A vertical glue-cartridge holder stands in front of a tool plate. It is screwed into the pipework below, which decides where it ends up. Your part steadies it higher up without forcing it. Measurements start from the holder's nominal axis.

- Holder: tube of 55 mm outside diameter.
- Front jaw: a separate half that closes on the tube from the front, its rear face 1 mm ahead of the axis. It brings two M4 screws at 33 mm to each side.
- Foot: a level bar fixed to the tool plate, reaching from 80 to 104 mm behind the axis. M4 screws come up through its slots, 30 mm to each side and 91 mm behind.
- Tool plate: face 104 mm behind the axis. The part must be able to shift 3 mm fore and aft.
- A collar round the tube starts 12.5 mm above the foot's top.

Allow for a 50 N hand pull on the holder, up or down. 300 a year.

The holder chooses its own place, so this part lies loose on the foot until the end and is then drawn down. It is a flat block of 6061-T6, 77 mm wide and 12 mm thick, which passes under the collar with 0.5 mm to spare.

A half bore of 55 mm takes the tube. The front face stands 1 mm behind the axis, so 2 mm stay open between the jaws and the screws grip the tube before metal meets metal. The jaw's M4 threads are 12 mm deep and lie midway between bore and side, with 5.5 mm to each.

The block ends 101 mm behind the axis, 3 mm short of the tool plate, for the shift that is asked. Two M4 threads, 8 mm deep, enter from below for the foot's screws.

At the foot's front edge the hand pull gives 50 × 80 / (77 × 12² / 6) = 2.16 MPa, so thickness is set by threads, not strength. Bore and outline are milled in one set-up.

CAD program (build123d, mm):

```python
"""Holder clamp."""

from math import radians, tan
from typing import NamedTuple
from build123d import *

RIGHT = (1, 0, 0)
REAR = (0, 1, 0)
UP = (0, 0, 1)
BOTH = (-1, 1)
UNDER = (Align.CENTER, Align.CENTER, Align.MAX)
G18, G14 = 9.73, 13.16  # ISO 228 pipe threads G1/8 and G1/4
PITCH = {3: 0.5, 4: 0.7, 5: 0.8, 6: 1, 8: 1.25, G18: 0.907, G14: 1.337}
REAM_LEAD = 0.5
HOLDER_Y = -104
HOLDER_D = 55
GRIP_HALF = 38.5
GRIP_THICK = 12
GRIP_GAP = 1
GRIP_SCREW_X = 33
GRIP_FLOAT = 3
FOOT_SLOTS = (30, -13)


class Holes(NamedTuple):
    """Like holes: where their mouths lie, the way in, and the depth of the full diameter or of the thread."""
    points: list
    along: tuple
    d: float
    depth: float
    through: bool = True
    tap: float = 0
    sink: float = 0
    bore: tuple = None
    reamed: bool = False

    @property
    def drilled(self):
        return self.depth + (0 if self.through else 3 * PITCH[self.tap] if self.tap else REAM_LEAD * self.reamed)

    @property
    def drill_d(self):
        """What the drill makes, ahead of a reamer; over 13, drills come in half millimetres."""
        return self.d if not self.reamed else round(self.d - 0.2, 1) if self.d < 13 else round(self.d) - 0.5

    def seats(self, lift=0):
        """A place at each mouth, lifted out of the hole by so much, with z pointing out."""
        out = -Vector(self.along)
        across = RIGHT if abs(out.X) < 0.5 else REAR
        return [Plane(Vector(point) + out * lift, x_dir=across, z_dir=out).location for point in self.points]

    def exits(self, lift=0):
        """The same at the far end of each hole."""
        return [seat * Rot(180, 0, 0) for seat in self.seats(-self.depth - lift)]


def tapped(size, depth, along, points, through=False):
    return Holes(points, along, round(size - PITCH[size], 1), depth, through, tap=size)


GRIP_HOLES = {"cap": tapped(4, 12, REAR, [(s * GRIP_SCREW_X, GRIP_GAP, 0) for s in BOTH]),
              "foot": tapped(4, 8, UP, [(s * FOOT_SLOTS[0], FOOT_SLOTS[1] - HOLDER_Y, -GRIP_THICK / 2) for s in BOTH])}


def half_section(*points):
    """A sketch to revolve about z, from (radius, z) points."""
    with BuildSketch(Plane.XZ) as half:
        Polygon(*points, align=None)
    return half.sketch


def hole_form(holes):
    """The room that drill, tap and counterbore leave, with its mouth at the origin."""
    r = holes.drill_d / 2
    with BuildPart() as form:
        Cylinder((holes.tap or holes.d) / 2, holes.depth + 0.01 * holes.through, align=UNDER)
        if not holes.through:
            revolve(half_section((0, 0), (0, -holes.drilled - r * tan(radians(31))), (r, -holes.drilled), (r, 0)), Axis.Z)
        if holes.sink:
            Cone(r, holes.sink / 2, holes.sink / 2 - r, align=UNDER)
        if holes.bore:
            Cylinder(holes.bore[0] / 2, holes.bore[1], align=UNDER)
    return form.part


def drill(*sets):
    """Cuts sets of holes in the piece that is being built."""
    for holes in sets:
        form = hole_form(holes)
        add([seat * form for seat in holes.seats()], mode=Mode.SUBTRACT)


def block(x, y, z, mode=Mode.ADD):
    """A box between two values of each of x, y and z."""
    add(Solid.make_box(x[1] - x[0], y[1] - y[0], z[1] - z[0], Plane((x[0], y[0], z[0]))), mode=mode)


with BuildPart() as clamp:
    block((-GRIP_HALF, GRIP_HALF), (GRIP_GAP, -HOLDER_Y - GRIP_FLOAT), (-GRIP_THICK / 2, GRIP_THICK / 2))
    Hole(HOLDER_D / 2)
    drill(*GRIP_HOLES.values())

result = clamp.part
```
